Fixed in the end of one link, this pin carries another link that swings in front of it. Measure from the front face of the first link's boss.

- The boss has a 25 mm bore, 54 deep; behind it a round pocket of 46 mm gives room for a nut.
- The swinging link runs on two 25 x 52 x 15 ball bearings with a 12 mm spacer between, from 19 to 61 mm in front of the face. Its bore leaves 44 mm round the pin behind them.
- Inner rings must be clamped tight, and the pin may not turn while that is done. A cap closes the front 79 mm from the face.
- With the drive stalled the link pulls sideways with up to 8 kN.
- Shock, dust and heat from a furnace; 400 a year.

The load acts midway between the bearings, 40 mm from the boss: 8 kN x 40 mm = 320 N m. On 25 mm that is about 210 MPa where the pin enters the boss. Plain mild steel would be near its yield there, so the pin is 42CrMo4, turned from both ends with a ground journal.

A 32 mm collar, 19 long, does two jobs. It seats against the boss and gives the first bearing its shoulder, well inside the 44 mm bore.

Both ends are stepped down to M20 x 1.5. The rear nut pulls the collar onto the boss; the front one clamps rings and spacer through a washer. Each thread ends in a 3 mm relief behind its nut's seat, so neither nut runs out of thread before it clamps. The front end has a 10 mm hexagon socket, 8 deep, to hold the pin by. It ends at 76 mm, inside the cap.

The washer is hardened, 32 mm across and 3 thick. An M20 nut's face may be only 27.7 mm across, and the ring's flat side begins at 27 mm, outside its 1 mm corner: the nut alone would have a seat about 0.35 mm wide, too little to clamp the rings tight. The washer's is 2.5 mm wide. The front thread is 15 mm long, for the washer, a thin nut 10 mm high and 2 mm over; the cap clears the pin by 3 mm.

CAD program (FreeCAD, mm):

```python
"""Link pin. Z points to the front; the front face of the boss lies at Z = 96."""

import math

import FreeCAD as App
import Part
from FreeCAD import Vector

RELIEF = 3  # width of the groove that ends a fine thread
B6205 = (25, 52, 15)
PIN_D = 25
PIN_COLLAR = 32
PIN_FACE = 96
PIN_NUT_Z = 42
PIN_SOCKET = (10, 8)
PIN_WASHER_T = 3  # under the front nut, whose own face hardly meets the bearing's ring
LINK_BEARING_Z = 115
LINK_SPACER = 12


def turned(points):
    """A turned body about Z: points lists the radius and height of each corner."""
    corners = [Vector(r, 0, z) for r, z in points]
    profile = Part.Face(Part.makePolygon(corners + corners[:1]))
    return profile.revolve(Vector(0, 0, 0), Vector(0, 0, 1), 360)


def hexagon(flats, z0, z1):
    r = flats / 2 / math.cos(math.pi / 6)
    corners = [Vector(r * math.cos(k * math.pi / 3), r * math.sin(k * math.pi / 3), z0) for k in range(6)]
    return Part.Face(Part.makePolygon(corners + corners[:1])).extrude(Vector(0, 0, z1 - z0))


PIN_JOURNAL_END = LINK_BEARING_Z + 2 * B6205[2] + LINK_SPACER
PIN_END = PIN_JOURNAL_END + PIN_WASHER_T + 12

start = PIN_NUT_Z - 12
edge = 1
thread = 20 / 2
root = (20 - 2.3) / 2
shank = (PIN_D - 0.02) / 2
collar = PIN_COLLAR / 2
journal = B6205[0] / 2

# Outer corners are chamfered.
pin = turned([
    (0, start),
    (thread - edge, start),
    (thread, start + edge),
    (thread, PIN_NUT_Z),
    (root, PIN_NUT_Z),
    (root, PIN_NUT_Z + RELIEF),
    (shank - edge, PIN_NUT_Z + RELIEF),
    (shank, PIN_NUT_Z + RELIEF + edge),
    (shank, PIN_FACE),
    (collar - edge, PIN_FACE),
    (collar, PIN_FACE + edge),
    (collar, LINK_BEARING_Z - edge),
    (collar - edge, LINK_BEARING_Z),
    (journal, LINK_BEARING_Z),
    (journal, PIN_JOURNAL_END - RELIEF - edge),
    (journal - edge, PIN_JOURNAL_END - RELIEF),
    (root, PIN_JOURNAL_END - RELIEF),
    (root, PIN_JOURNAL_END),
    (thread, PIN_JOURNAL_END),
    (thread, PIN_END - edge),
    (thread - edge, PIN_END),
    (0, PIN_END),
])

# A socket for the key that holds the pin while its nuts are tightened.
pin = pin.cut(hexagon(PIN_SOCKET[0], PIN_END - PIN_SOCKET[1], PIN_END))
depth = PIN_SOCKET[1] + 2
pin = pin.cut(Part.makeCylinder((PIN_SOCKET[0] - 0.1) / 2, depth, Vector(0, 0, PIN_END - depth)))

result = pin
Part.show(result)
```
